Design the body of a hollow robot-joint drive: motor on one side, strain-wave gear on the other. Six a robot, 1,800 a year. Heights are from the seat on the link casting, with the gear upward.

- **Casting:** 90 mm bore, twelve M3 threads and a 3 mm dowel on a 99 mm circle.
- **Gear:** 90 mm ring landing at 12 mm, twelve M3 screws on an 84 mm circle. Its hat leaves 49.8 mm inside.
- **Shaft:** two 37 x 7 mm bearings, from 11.5 to 18.5 and -3.5 to 3.5 mm, the lower one floating on a 1 mm spring. Between them, a 32 x 4 mm oil seal. A 1.5 mm retainer with four M2 screws on a 43.5 mm circle clamps the upper bearing.
- **Stator:** steel, 77.1 mm across, from 4.5 to -4.5 mm, with 2.5 mm end turns that need 2 mm of air.
- **Brake and rear cap:** 77 mm spigot, meeting the frame at -19 mm, four M3 screws.
- **Front cover:** four M2.5 screws on a 100 mm circle.

Peak torque is 57 N m at the output. The motor may reach 130 °C.

Gear, bearings and stator must share one axis, so one piece carries them all. It is turned from aluminium bar, which also leads the motor's heat into the casting. The rooms are milled first and the fits turned last, so the cuts do not distort them.

A 3 mm wall parts gear from motor and carries the bearing hub. The hub's nose is 48 mm across, inside the gear's hat. It ends at 18.3 mm, so the front bearing stands 0.2 mm proud and can be clamped.

The stator is shrunk in with 0.1 mm. Aluminium outgrows steel by 77 x 11 x 10⁻⁶ x 110 = 0.09 mm at 130 °C, so the grip just lasts. A 3 mm cross pin secures it.

The flange is 106 mm across and 16 mm thick, with a 4 mm lip that centres the gear. Notches 3.3 mm deep sink the M3 heads below its top, so a cover can lie flat. The housing wall is 6.4 mm, which leaves room for the M3 threads at the rear.

The part in FreeCAD (millimetres):

```python
"""Actuator frame 20."""

import math
import FreeCAD as App
import Part
from FreeCAD import Vector

PITCH = {2: 0.4, 2.5: 0.45, 3: 0.5}
CLEARANCE = {3: 3.4}  # ISO 273, medium
SPIGOT = 0.1
LEAD_IN = 0.5

body = 90  # across the reducer and the motor
ring = 17  # height of the bearing's outer ring
length = 19  # of the reducer
ring_circle = 84
screw = 3
ring_screw = 25
flange = 106
flange_circle = 99
notch = 3.3  # depth of the notches for the heads of those screws
gear_face = 12
wall = 3  # between gear and motor
bearing = 37
nose = 48  # across the hub's gear end, and the retainer that clamps the front bearing in it
retainer_circle = 43.5
retainer_screw = 2
seal = 32
stator = 77
shrink = 0.1  # of the frame on the stator, which it grips, cools and earths up to 130 C
stack = 9
field = 8  # length of the brake's magnet
tie = 3  # screws through cap and brake

LIP = 4
BEARING_WIDE = 7
SEAL_WIDE = 4
WINDING, WINDING_GAP, STATOR_LEDGE = 2.5, 2, 2  # height of the end turns, their distance from earthed metal, the ledge that the stack stands on
STATOR_PIN = 3
RETAINER_NIP = 0.2
PRELOAD_ROOM = 1
TIE_ANGLES = (75, 150, 210, 285)
FLANGE_NOTCH = 6

out_face = gear_face + length
flange_top = gear_face + LIP
screw_face = flange_top - notch
hub, hub_front, hub_back = bearing + 6, out_face - 12.5, gear_face - 15.5
nose_face, snap_face = hub_front - RETAINER_NIP, hub_front - BEARING_WIDE
rear_seat = bearing + 0.01  # H6, in which the outer ring floats; the front seat is K6, and has no play
rear_floor = hub_back + BEARING_WIDE + PRELOAD_ROOM
seal_floor = snap_face - SEAL_WIDE - 2
spigot = body - SPIGOT - shrink / 2  # the stator swells it by half the shrink fit
stack_front = gear_face - wall - WINDING_GAP - WINDING
motor_back = stack_front - stack - WINDING
brake_back = motor_back - 8 - field
frame_back = brake_back + 4
tie_radius = (body + stator) / 4

NOSE_SCREW_CIRCLE = 100
NOSE_SCREW_ANGLES = (30, 150, 210, 330)


def turned(points):
    """A half section of (radius, z) corners, revolved about z; a third number chamfers that corner."""
    corners = []
    for k, (x, z, *size) in enumerate(points):
        corner = Vector(x, 0, z)
        if size:
            for other in (points[k - 1], points[(k + 1) % len(points)]):
                way = Vector(other[0], 0, other[1]) - corner
                corners.append(corner + way * (size[0] / way.Length))
        else:
            corners.append(corner)
    face = Part.Face(Part.makePolygon(corners + corners[:1]))
    return face.revolve(Vector(0, 0, 0), Vector(0, 0, 1), 360)


def polar(radius, *angles):
    return [(radius * math.cos(math.radians(t)), radius * math.sin(math.radians(t))) for t in angles]


def bolt_circle(diameter, count, start=0):
    return polar(diameter / 2, *(start + 360 * k / count for k in range(count)))


def holes(plane, points, d, depth, tap=False):
    """The metal that like holes take away, down from a plane: plain and right through, or tapped and blind."""
    side = [(0, 0.5), (d / 2, 0.5), (d / 2, -depth)]
    if tap:
        drill, drill_depth = d - PITCH[d], depth + 3 * PITCH[d]
        point = drill / 2 * math.tan(math.radians(20))
        side += [(drill / 2, -depth), (drill / 2, -drill_depth), (0, -drill_depth - point)]
    else:
        side.append((0, -depth))
    tool = turned(side)
    return [tool.transformed((plane * App.Placement(Vector(x, y, 0), App.Rotation())).toMatrix()) for x, y in points]


def up_at(z):
    return App.Placement(Vector(0, 0, z), App.Rotation())


def down_at(z):
    return App.Placement(Vector(0, 0, z), App.Rotation(Vector(1, 0, 0), 180))


NOSE_SCREWS = polar(NOSE_SCREW_CIRCLE / 2, *NOSE_SCREW_ANGLES)

# Bolt flange, motor housing, dividing wall and bearing hub
front, rear, wall_back, ledge = bearing / 2, rear_seat / 2, gear_face - wall, stator / 2 - STATOR_LEDGE
frame = turned([
    (seal / 2 - 1, rear_floor), (rear, rear_floor), (rear, hub_back, LEAD_IN), (hub / 2, hub_back), (hub / 2, wall_back),
    (ledge, wall_back), (ledge, stack_front), (stator / 2, stack_front), (stator / 2, frame_back, LEAD_IN),
    (spigot / 2, frame_back, LEAD_IN), (spigot / 2, 0), (flange / 2, 0), (flange / 2, flange_top, LEAD_IN),
    (body / 2, flange_top, 0.3), (body / 2, gear_face), (nose / 2, gear_face), (nose / 2, nose_face), (front, nose_face, LEAD_IN),
    (front, snap_face), (seal / 2, snap_face, LEAD_IN), (seal / 2, seal_floor), (seal / 2 - 1, seal_floor),
])

# Notches for the heads of the flange screws, open to the outside
r = FLANGE_NOTCH / 2
sides = Part.makePolygon([Vector(0, -r, 0), Vector(10, -r, 0), Vector(10, r, 0), Vector(0, r, 0)])
end = Part.Arc(Vector(0, r, 0), Vector(-r, 0, 0), Vector(0, -r, 0)).toShape()
slot = Part.Face(Part.Wire(sides.Edges + [end])).extrude(Vector(0, 0, notch))
notches = []
for x, y in bolt_circle(flange_circle, 12, 15):
    way = math.degrees(math.atan2(y, x))
    place = App.Placement(Vector(x, y, screw_face), App.Rotation(Vector(0, 0, 1), way))
    notches.append(slot.transformed(place.toMatrix()))
frame = frame.cut(notches)

# A plane across the stator's pin
stator_pin_seat = App.Placement(Vector(-body / 2, 0, stack_front - stack + 2), App.Rotation(Vector(0, 0, 1), Vector(-1, 0, 0)))

# All frames of the smallest size are alike, and have the threads for the front cover, which only the last joint of each arm carries
drilled = (
    holes(up_at(flange_top), NOSE_SCREWS, 2.5, 5, tap=True)  # nose cap screws
    + holes(up_at(flange_top), bolt_circle(flange_circle, 12, 15), CLEARANCE[screw], flange_top)  # flange screws
    + holes(up_at(flange_top), polar(flange_circle / 2, 0), screw, flange_top)  # flange dowel
    + holes(up_at(gear_face), bolt_circle(ring_circle, 12), screw, ring_screw - ring + 2 * PITCH[screw], tap=True)  # reducer screws
    + holes(up_at(nose_face), bolt_circle(retainer_circle, 4), retainer_screw, 5.5, tap=True)  # retainer screws
    + holes(down_at(frame_back), polar(tie_radius, *TIE_ANGLES), tie, 11, tap=True)  # cap screws
    + holes(stator_pin_seat, [(0, 0)], STATOR_PIN, (body - stator) / 2 + 0.5)  # stator pin
)

result = frame.cut(drilled).removeSplitter()
Part.show(result)
```
